- Holds the pack under an indoor drone and clamps its circuit board's rubber grommets.
- Datum: the end faces of four plastic posts, z up; x lengthwise, y across.
- Posts at (±14.5, 0) and (0, ±21), with pilot holes for 1.4 x 4 screws, heads 2.5 x 0.6. Grommets round the posts, 5 mm across, must be pressed to z 0.
- The board's parts reach down to z 0.
- Pack: 18 (x) x 58 (y) x 7 mm, 12.3 g, held by two stretched silicone bands, 4 wide and 0.5 thick.
- Two 1.5 mm power leads cross above the tray and a band and leave at +y. They get pulled at every unplugging.
- Propellers: 20 mm radius about (±30, ±22.5), down to z -2.6.
- A flat 2 m drop brings 0.6 J onto it.
- 50,000 a year.

Leads and a band have to pass between tray and board: 1.5 + 0.5 mm, with 0.8 to spare, puts the plate's top at z -2.8. Four hollow dimples rise from it to the posts and press the grommets. The screw heads sink into them from below, clear of the pack, and the screws reach 3.2 mm into the posts.

Polypropylene gives in a drop instead of cracking, and one moulding covers every job. The plate is 0.8 mm thick, with four slots to save weight. Rails 18.2 mm apart and 2.4 deep locate the pack, braced by small gussets. Notches of 4.4 mm at y ±12 keep the bands from wandering.

A channel 3.0 mm wide leads the wires out at +y, away from the blades. Ribs narrow it to 2.5 mm at two places and pinch the leads, so a pull at the plug doesn't reach the solder. A hook holds them down; the window beneath it lets the mould form its underside without a slide.

CAD program (CadQuery, mm):

```python
"""Battery tray. The datum, the posts' end faces, lies at z -8.2 here (POST_END), not at z 0; x and y are the same."""

import cadquery as cq

WALL = 0.8
RAIL = 0.75
POSTS = [(-14.5, 0), (14.5, 0), (0, -21), (0, 21)]
BOARD_TOP, BOARD_T = -6.4, 1
GROMMET_FLANGE = 0.8
POST_END = BOARD_TOP - BOARD_T - GROMMET_FLANGE
TRAY_TOP = POST_END - 2.8  # 0.8 stays free between the power leads and the board's parts, also over a band
TRAY_BOTTOM = TRAY_TOP - WALL
PACK = (18, 58, 7)  # one cell of 450 mAh, fitted as for flight
BAND_W = 4
BAND_Y = 12
SCREW_HOLE = 1.6
POWER_LEAD = 1.5
TRAY = [(18.6, 0), (9.9, 8.7), (9.9, 16), (8, 16.6), (7, 23.8), (0, 23.8)]  # a quarter of the outline
TRAY_RAIL, TRAY_PLAY, TRAY_GUSSET_Y, DIMPLE_D, DIMPLE_RECESS = 2.4, 0.1, 4.5, 4.8, 3.2
TRAY_SLOTS, TRAY_SLOT = [(0, -4.5), (0, 4.5), (0, -12), (0, 12)], (11, 3.6)
CHANNEL_X, CHANNEL_Y, CHANNEL_H, CHANNEL_PINCH, PINCH_Y = -3.95, (14.6, 22.8), 1.8, 0.25, (15.6, 22)  # for the power leads
HOOK_Y, HOOK_W, HOOK_REACH, HOOK_T = 19.6, 2, 1.7, 0.7


def hook_window():
    """The hole through which the mould forms the underside of the channel's hook."""
    return cq.Workplane("XY", origin=(CHANNEL_X - POWER_LEAD, HOOK_Y, TRAY_BOTTOM)).box(
        HOOK_REACH + 0.2, HOOK_W + 0.4, WALL + POWER_LEAD, centered=(False, True, False)
    )


rail = PACK[0] / 2 + TRAY_PLAY
bottom = cq.Workplane("XY", origin=(0, 0, TRAY_BOTTOM))
top = cq.Workplane("XY", origin=(0, 0, TRAY_TOP))

half = [(x, -y) for x, y in TRAY[-2:0:-1]] + TRAY[:-1]
tray = (
    bottom.polyline(half + [(-x, -y) for x, y in half])
    .close()
    .extrude(WALL)
    .edges("|Z")
    .filter(lambda corner: abs(corner.Center().x) > POSTS[1][0] or abs(corner.Center().y) > POSTS[3][1])
    .fillet(2.5)
    .cut(bottom.pushPoints(TRAY_SLOTS).slot2D(*TRAY_SLOT).extrude(WALL))
)

# Rails and gussets locate the pack
side = (
    cq.Workplane("XZ")
    .polyline([
        (rail, TRAY_BOTTOM),
        (rail + 0.05, TRAY_BOTTOM - TRAY_RAIL),
        (TRAY[1][0] - 0.05, TRAY_BOTTOM - TRAY_RAIL),
        (TRAY[1][0], TRAY_BOTTOM),
    ])
    .close()
    .extrude(TRAY[2][1], both=True)
)
for y in (-TRAY_GUSSET_Y, TRAY_GUSSET_Y):
    side = side.union(
        cq.Workplane("XZ", origin=(0, y, 0))
        .polyline([
            (rail + 0.4, TRAY_BOTTOM),
            (rail + 0.4, TRAY_BOTTOM - TRAY_RAIL),
            (rail + 0.8, TRAY_BOTTOM - TRAY_RAIL),
            (rail + 3.4, TRAY_BOTTOM),
        ])
        .close()
        .extrude(RAIL / 2, both=True)
    )
tray = tray.union(side).union(side.mirror("YZ"))

# Notches keep the bands in place
tray = tray.cut(bottom.rarray(PACK[0] + 2, 2 * BAND_Y, 2, 2).box(2, BAND_W + 0.4, 8))

# A channel keeps the power leads from the propeller: its ribs pinch them against a pull, and a hook holds them down
outer, inner = CHANNEL_X - POWER_LEAD, CHANNEL_X + POWER_LEAD
low = TRAY_TOP + POWER_LEAD
ribs = top.pushPoints([(x, sum(CHANNEL_Y) / 2) for x in (outer - WALL / 2, inner + WALL / 2)]).rect(
    WALL, CHANNEL_Y[1] - CHANNEL_Y[0]
).extrude(CHANNEL_H)
pinches = top.pushPoints(
    [(x, y) for x in (outer - CHANNEL_PINCH, inner + CHANNEL_PINCH) for y in PINCH_Y]
).circle(2 * CHANNEL_PINCH).extrude(CHANNEL_H)
hook = (
    cq.Workplane("XZ", origin=(0, HOOK_Y, 0))
    .polyline([
        (outer - WALL, low),
        (outer + HOOK_REACH, low),
        (outer + HOOK_REACH, low + HOOK_T / 2),
        (outer + HOOK_REACH - 0.5, low + HOOK_T),
        (outer - WALL, low + HOOK_T),
    ])
    .close()
    .extrude(HOOK_W / 2, both=True)
)
tray = tray.union(ribs).union(pinches).cut(hook_window()).union(hook)

# Dimples meet the posts and sink the screw heads
dimple = cq.Solid.makeCone(DIMPLE_D / 2, DIMPLE_D / 2 - 0.15, POST_END - TRAY_TOP)
recess = cq.Solid.makeCone(DIMPLE_RECESS / 2 + 0.1, DIMPLE_RECESS / 2, POST_END - TRAY_TOP)
tray = (
    tray.union(top.pushPoints(POSTS).eachpoint(lambda loc: dimple.moved(loc)))
    .cut(bottom.pushPoints(POSTS).eachpoint(lambda loc: recess.moved(loc)))
    .cut(bottom.pushPoints(POSTS).circle(SCREW_HOLE / 2).extrude(POST_END - TRAY_BOTTOM))
)

result = tray
```
